Diesel is poured into a generator set's tank through this neck, which stands upright on the tank's 2.66 mm steel top, around a 50.8 mm hole. A bought vented cap, 76 mm across with an M60 x 2 thread, screws 12 mm down over it and seals with a gasket on its rim; for the leak test at 21 kPa a blind cap takes its place and pulls with 0.021 x 50.8² x 0.785 = 43 N. Fuel, knocks from the filling nozzle and a damp plant room are its surroundings, and 400 are needed a year.

The neck needs a thread, a flat rim and a foot that can be welded to the tank. I turn it from thick S235 tube, 63.5 mm outside and 50.8 mm inside. The bore is then ready as bought and meets the tank's hole without a ledge, and only 1.75 mm comes off the radius for the M60 x 2 thread.

The neck is 32 mm high. The thread takes the upper 15 mm, 3 mm more than the cap's grip, so that the cap closes on the rim and not on the end of the thread. Below it a groove, 57 mm in diameter and 5 mm long, lets the threading tool run out and still leaves 3.1 mm of wall. The lowest 12 mm keep the tube's full 6.35 mm wall for the weld, and the thread starts 17 mm above that heat. Chamfers of 1 mm lead the cap on and leave 2.6 mm of flat rim for its gasket.

The part in build123d (millimetres):

```python
"""Filler neck."""

from math import radians, sin, tan
from build123d import *

NECK_D = 60
NECK_H = 32
LEAD_IN = 1
NECK_TUBE, NECK_THREAD_L, NECK_RELIEF = (63.5, 50.8), 15, (57, 5)
X, Y, Z = Vector(1, 0, 0), Vector(0, 1, 0), Vector(0, 0, 1)
WAYS = {"x": X, "y": Y, "z": Z}


def across(axis, at):
    return {"x": Plane.YZ.offset(at), "y": Plane.XZ.offset(-at), "z": Plane.XY.offset(at)}[axis]


def blended(points, radii, close=False):
    """A line through points, with a tangent arc at each corner that has a radius."""
    points, spans = [Vector(p) for p in points], []
    for k, (p, r) in enumerate(zip(points, radii)):
        if r and (close or 0 < k < len(points) - 1):
            a, b = (points[k - 1] - p).normalized(), (points[(k + 1) % len(points)] - p).normalized()
            half = radians(a.get_angle(b)) / 2
            spans.append((p + a * (r / tan(half)), p + (a + b).normalized() * (r / sin(half) - r), p + b * (r / tan(half))))
        else:
            spans.append((p,))
    edges = []
    for k, span in enumerate(spans):
        if len(span) == 3:
            edges.append(Edge.make_three_point_arc(*span))
        onward = spans[(k + 1) % len(spans)][0]
        if (close or k < len(spans) - 1) and (onward - span[-1]).length > 1e-6:
            edges.append(Edge.make_line(span[-1], onward))
    return Wire(edges)


def outline(*points):
    """A sketch from corners (u, v) or (u, v, radius)."""
    return Sketch([Face(blended([p[:2] for p in points], [p[2] if len(p) > 2 else 0 for p in points], close=True))])


def turn(axis, profile, centre=(0, 0), mode=Mode.ADD):
    """Revolves a closed profile of (radius, place along the axis[, corner radius])."""
    origin, radial = across(axis, 0).from_local_coords(centre), across(axis, 0).x_dir
    plane = Plane(origin, x_dir=radial, z_dir=radial.cross(WAYS[axis]))
    revolve(plane * outline(*profile), Axis(origin, WAYS[axis]), mode=mode)


def stepped(start, *steps, bore=0):
    """The profile of a shaft from steps of (diameter, end)."""
    profile, at = [(bore / 2, start)], start
    for d, end in steps:
        profile, at = [*profile, (d / 2, at), (d / 2, end)], end
    return [*profile, (bore / 2, at)]


run_out = NECK_H - NECK_THREAD_L
with BuildPart() as p:
    turn("z", stepped(0, (NECK_TUBE[0], run_out - NECK_RELIEF[1]), (NECK_RELIEF[0], run_out), (NECK_D, NECK_H), bore=NECK_TUBE[1]))
    chamfer(p.edges().filter_by(GeomType.CIRCLE).group_by(Axis.Z)[-1], LEAD_IN)

result = p.part
```
